Needed: the top closure of a winch handle's turning grip, 20,000 a year. It stands still while the grip turns round it, and it keeps the grip from being lifted off. Zero is the end face of the fixed spindle.
- Spindle end: 9.5 mm across, with an M5 thread in the middle. The cap must seat hard on it, so that tightening the screw never pinches the bearing.
- Screw: M5 countersunk, 90 degrees, head 9.3 mm across, with a locking patch on its thread. Nothing of it may stand proud under the palm.
- The bearing's inner race, 9.65 mm bore and 19.8 mm across, lies 0.1 mm below zero and pushes up with as much as 200 N, which comes through balls on a 16.8 mm circle.
- The grip's mouth is 24.4 mm across and its rim is at +2. The grip moves 0.3 mm sideways and 0.4 mm up.
- Sunlight, salt spray, a hand's heel on top.

I mould it in UV-stabilised acetal, as a plain disc with a domed top and a flat underside. The flat face bottoms on the spindle's end, so the screw clamps cap to spindle and the bearing keeps its play. Tighten the screw to 1 N m above the torque that turns it against its locking patch, which can itself take 1 N m or more: that pulls about 1000 N, or 23 MPa on the acetal under the head. The 4 N m that a steel joint would take, again above the patch's, gives about 90 MPa and crushes the cap.

It is 23.2 mm across, which leaves 0.6 mm to the grip's mouth, twice the grip's side movement. The rim comes to +2.4, at least level with the grip even when that is lifted fully. The dome rises another 1.8 mm, to 4.2 mm, and its edge is rounded for the palm.

The hole is 5.5 mm, with a 90 degree countersink and a short 10 mm recess above it, so the screw's head lies 0.2 mm below the surface. A 200 N lift acts at the balls' circle, 3.75 mm outside the head, where the cap is 3.4 mm thick: roughly 13 MPa, well within acetal's strength. The side has 0.8 degrees of draft, 0.035 mm over its height of 2.4 mm.

The part in CadQuery (millimetres):

```python
"""Cap. Bottoms on the spindle's end, and keeps the grip on with end play."""

from math import radians, tan
import cadquery as cq

DRAFT = 1
RIM_R = 0.5
CAP_D, CAP_DOME, DOME_R, CAP_PROUD = 23.2, 1.8, 32, 0.4
CAP_SUNK = 2
CAP_H = CAP_SUNK + CAP_PROUD + CAP_DOME
SCREW_D = 5
SCREW_HEAD = 9.3
SCREW_CONE = 2.7
SCREW_HOLE = 5.5
SCREW_RIM = SCREW_CONE - (SCREW_HEAD - SCREW_D) / 2
SINK_D, SCREW_SUNK = 10, 0.2


def slope(angle):
    return tan(radians(angle))


sink = CAP_H - SCREW_SUNK - SCREW_RIM + (SINK_D - SCREW_HEAD) / 2
rim = (CAP_D / 2 - CAP_SUNK * slope(DRAFT), CAP_H - CAP_DOME)
section = (
    cq.Workplane("XZ")
    .moveTo(SINK_D / 2, CAP_H)
    .radiusArc(rim, DOME_R)
    .lineTo(CAP_D / 2, 0)
    .lineTo(SCREW_HOLE / 2, 0)
    .lineTo(SCREW_HOLE / 2, sink - (SINK_D - SCREW_HOLE) / 2)
    .lineTo(SINK_D / 2, sink)
    .close()
)
corner = section.vertices(cq.selectors.NearestToPointSelector((rim[0], 0, rim[1]))).vals()
outline = section.val().fillet2D(RIM_R, corner)

result = cq.Workplane("XZ").add(outline).toPending().revolve(360, (0, 0), (0, 1))
```
